At the robot's shoulder and elbow, cables pass through a hollow steel trunnion and twist there as the joint turns. Design a lining that protects them from the metal. The same one goes in both joints: 800 a year.

Datum: the face where the trunnion's shoulder meets the casting, z positive outward. The trunnion's bore is 44 mm, from z = −4 to 16, with a 1.5 mm × 45° chamfer at its inner end. A recess 50 mm across follows, up to its end at z = 18. Inward, the casting has a 54 mm machined bore with a sharp inner edge at z = −12, and opens wide behind that.

The larger cable pack measures 25.4 × 10.2 mm, the wider one 28.4 × 5.2 mm. Joint travel is up to 260°. The lining must stay in place without attention for the life of the arm.

The cables touch metal in two places, the steel bore and the sharp edge of the casting behind it. The liner therefore runs on past the trunnion to z = −14, 2 mm beyond that edge.

It is turned from acetal rod, which is smooth against moving cable sheaths. The bore is 40 mm, well over the 28.9 mm diagonal of the wider pack, so the cables can twist freely. The wall is 2 mm.

Outside it measures 44.08 mm for the 44 mm bore. A 0.5 mm chamfer leads it in. This press fit alone does not hold it for the life of the arm: acetal shrinks about 0.0001 per kelvin more than steel, or 0.0044 mm on 44 mm, so 18 K of cooling takes up the whole 0.08 mm, and creep leaves less still. On the fit alone, the liner could then work its way outward. A ridge 44.5 mm across behind the bore stops it, with a 45° flank that catches on the trunnion's inner chamfer, and a 15° slope toward the inner end. The ridge is squeezed by 1.1% on its way through the bore, which acetal stands, and springs out behind it. Its flank starts at z = −3, so the crest lies 0.7 mm past the end of the bore, and turning tolerances can't keep it inside. The liner can then move out by about 0.5 mm before the ridge catches, which still leaves it 1.5 mm past the casting's edge. Once the wall has crept down to the bore's 44 mm, the ridge is still 0.42 mm larger than the bore, and 0.33 mm larger when 20 K colder. A head 49.6 mm across lies in the trunnion's recess, sets the depth, and stands 0.5 mm proud, so the cables meet plastic and not the steel rim. The mouth has a 2 mm chamfer outside and 1 mm inside, where the cables turn away.

The part in build123d (millimetres):

```python
"""Trunnion liner. Keeps the turning harness off the steel and off the casting's machined bore behind it."""

import math
from build123d import *

LEAD_IN = 0.5
TRUNNION_BORE = 44
TRUNNION_LENGTH = 18


def contour(circles, grow=0):
    """The face inside a string drawn anticlockwise round circles (x, y, r); a negative r is a hollow."""
    circles = [(x, y, r + grow) for x, y, r in circles]
    following = circles[1:] + circles[:1]
    headings = [math.atan2(b[1] - a[1], b[0] - a[0]) + math.asin((a[2] - b[2]) / math.dist(a[:2], b[:2])) for a, b in zip(circles, following)]
    touch = lambda c, t: Vector(c[0] + c[2] * math.sin(t), c[1] - c[2] * math.cos(t))
    edges = []
    for k, (here, there) in enumerate(zip(circles, following)):
        come, go = headings[k - 1], headings[k]
        if here[2]:
            turn = (go - come) % math.tau if here[2] > 0 else -((come - go) % math.tau)
            edges.append(Edge.make_three_point_arc(touch(here, come), touch(here, come + turn / 2), touch(here, go)))
        edges.append(Edge.make_line(touch(here, go), touch(there, go)))
    return Face(Wire(edges))


def rounded(points):
    """The face inside an anticlockwise polygon whose corners (x, y, r) are rounded."""
    circles = []
    for before, here, after in zip(points[-1:] + points[:-1], points, points[1:] + points[:1]):
        r, corner = (here[2] if len(here) > 2 else 0), Vector(here[:2])
        a, b = (Vector(before[:2]) - corner).normalized(), (Vector(after[:2]) - corner).normalized()
        centre = corner + (a + b) * (r / abs(a.cross(b).Z)) if r else corner
        circles.append((centre.X, centre.Y, r if b.cross(a).Z > 0 else -r))
    return contour(circles)


def chamfered(points):
    """A lathe profile of corners (r, z, chamfer), as plain points."""
    out = []
    for before, here, after in zip(points[-1:] + points[:-1], points, points[1:] + points[:1]):
        size, corner = (here[2] if len(here) > 2 else 0), Vector(here[:2])
        out += [corner + (Vector(p[:2]) - corner).normalized() * size for p in (before, after)] if size else [corner]
    return [(round(p.X, 4), round(p.Y, 4)) for p in out]


def section(points):
    """The half section that a lathe profile revolves."""
    return Plane.XZ * rounded(chamfered(points))


def machine(features):
    """Cuts the features from the part being built."""
    add([shape for feature in features for shape in feature.shapes()], mode=Mode.SUBTRACT)


C = LEAD_IN
LINER_R, RIDGE_R, RIDGE_Z = TRUNNION_BORE / 2 + 0.04, TRUNNION_BORE / 2 + 0.25, -3
RIDGE_HIGH = RIDGE_R - LINER_R
# The ridge springs out behind the trunnion's bore: a 15 degree slope to lead it in, and a 45 degree flank that catches on the chamfer there.
RIDGE = [(LINER_R, RIDGE_Z - RIDGE_HIGH - RIDGE_HIGH / math.tan(math.radians(15))), (RIDGE_R, RIDGE_Z - RIDGE_HIGH), (LINER_R, RIDGE_Z)]
LINER = [(20, -14, 1), (LINER_R, -14, C), *RIDGE, (LINER_R, TRUNNION_LENGTH - 2), (24.8, TRUNNION_LENGTH - 2), (24.8, TRUNNION_LENGTH + 0.5, 0.3), (20, TRUNNION_LENGTH + 0.5, 2)]
profile = LINER
features = ()

with BuildPart() as piece:
    revolve(section(profile), Axis.Z)
    if features:
        machine(features)

result = piece.part
```
